Three sensors in the flooded nose of an underwater vehicle hang on one bracket. Measure forward (f) from the bulkhead's wet face; y up and x to starboard from the hull's axis; mm.

- Bulkhead: two M4 threads at x = ±18, y = 36.
- Altimeter: 40 mm body on the axis, its rear end at f = 46, its cross head from f = 129 on. A 10 mm plug points aft at y = −2; its 4 mm lead must rise to a connector above.
- Sonar: hangs from a flat foot at y = −24, f = 79; two M4 threads at x = ±24.
- Pressure sensor: 20 mm cylinder, upright at x = −42, f = 56, in a P-clip with an M4 screw at f = 72, y = 15.
- Up to f = 44, ballast pipes leave room only above y = |x| − 25.
- The sensors weigh 0.9 kg. Sea water. Three a year.

The pipes decide the shape: there is room for a full block only ahead of them. So the bracket is a block 60 wide and 48 high from f = 46 to 126, joined to the bulkhead by a neck that keeps above y = 7.

The block has a 40.2 mm bore for the altimeter, whose rear end stops against the neck; a set screw from the side holds it. Long screws from the top pass on either side of this bore into the sonar's foot. The port side takes the clip's thread.

The neck is 17 mm thick, and a 12 mm hole lets the altimeter's lead up through it. Beside that hole 48 × 17 mm remain. With the bracket's own weight, 12 N at 100 mm bend it with 1,200 / 2,312 = 0.5 MPa, so a plastic is ample. I mill it from acetal plate, which doesn't corrode and needs no coating. An 8 mm flange above the neck takes the two bulkhead screws.

The model, in CadQuery:

```python
"""Sensor bracket. z = 0 is the bulkhead's wet face and z points aft, so f = -z; y is up and x to starboard from the hull's axis.

Names in _X, and ALTIMETER_END, are places measured aft from the vehicle's tip; those in _Z are heights, and the one in _Y lies across.
"""

import cadquery as cq

PITCH = {3: 0.5, 4: 0.7, 5: 0.8, 8: 1.25}
CLEAR = {3: 3.4, 4: 4.5, 5: 5.5, 8: 9}
BLIND = 9.2  # thread depth of the clip's blind M4 hole
BULKHEAD_X = 244
SONAR_X = 165
SONAR_SCREW_Y = 24
ALTIMETER_END = 198
BRACKET_L, BRACKET_W, BRACKET_H, NECK_Z, FLANGE_T, FLANGE_TOP = 126, 60, 48, 7, 8, 46
BRACKET_SCREWS = [(-18, 36), (18, 36)]
LEAD_HOLE_X = 226
ALTIMETER_SCREW_X = 136
CLIP_X = 172
CLIP_Z = 15


def tapped(d, depth=BLIND):
    """A blind thread below z = 0, with the core drill's run-out and point."""
    core, end = (d - PITCH[d]) / 2, depth + 1.6 * PITCH[d]
    return (
        cq.Workplane("XZ")
        .polyline([(0, 0.5), (d / 2, 0.5), (d / 2, -depth), (core, -depth), (core, -end), (0, -end - 0.6 * core)])
        .close()
        .revolve(360, (0, 0), (0, 1))
    )


BRACKET_BORE_D, LEAD_HOLE_D = 40.2, 12

stop, half = ALTIMETER_END - BULKHEAD_X, BRACKET_H / 2

body = (
    cq.Workplane("ZY")
    .polyline([(-BRACKET_L, -half), (stop, -half), (stop, NECK_Z), (0, NECK_Z), (0, FLANGE_TOP), (-FLANGE_T, FLANGE_TOP), (-FLANGE_T, half), (-BRACKET_L, half)])
    .close()
    .extrude(BRACKET_W / 2, both=True)
)
bore = cq.Workplane("XY", origin=(0, 0, stop)).circle(BRACKET_BORE_D / 2).extrude(-BRACKET_L)
bracket_screws = cq.Workplane("XY").pushPoints(BRACKET_SCREWS).circle(CLEAR[4] / 2).extrude(-(FLANGE_T + 1))
sonar_screws = (
    cq.Workplane("XZ", origin=(0, half, SONAR_X - BULKHEAD_X))
    .pushPoints([(-SONAR_SCREW_Y, 0), (SONAR_SCREW_Y, 0)])
    .circle(CLEAR[4] / 2)
    .extrude(BRACKET_H + 1)
)
lead_hole = cq.Workplane("XZ", origin=(0, half, LEAD_HOLE_X - BULKHEAD_X)).circle(LEAD_HOLE_D / 2).extrude(half)
altimeter_screw = cq.Workplane("YZ", origin=(BRACKET_W / 2, 0, ALTIMETER_SCREW_X - BULKHEAD_X)).circle(2).extrude(-12)
clip_screw = (
    tapped(4)
    .rotate((0, 0, 0), (0, 1, 0), -90)
    .translate((-BRACKET_W / 2, CLIP_Z, CLIP_X - BULKHEAD_X))
)

result = (
    body.cut(bore)
    .cut(bracket_screws)
    .cut(sonar_screws)
    .cut(lead_hole)
    .cut(altimeter_screw)
    .cut(clip_screw)
)
```
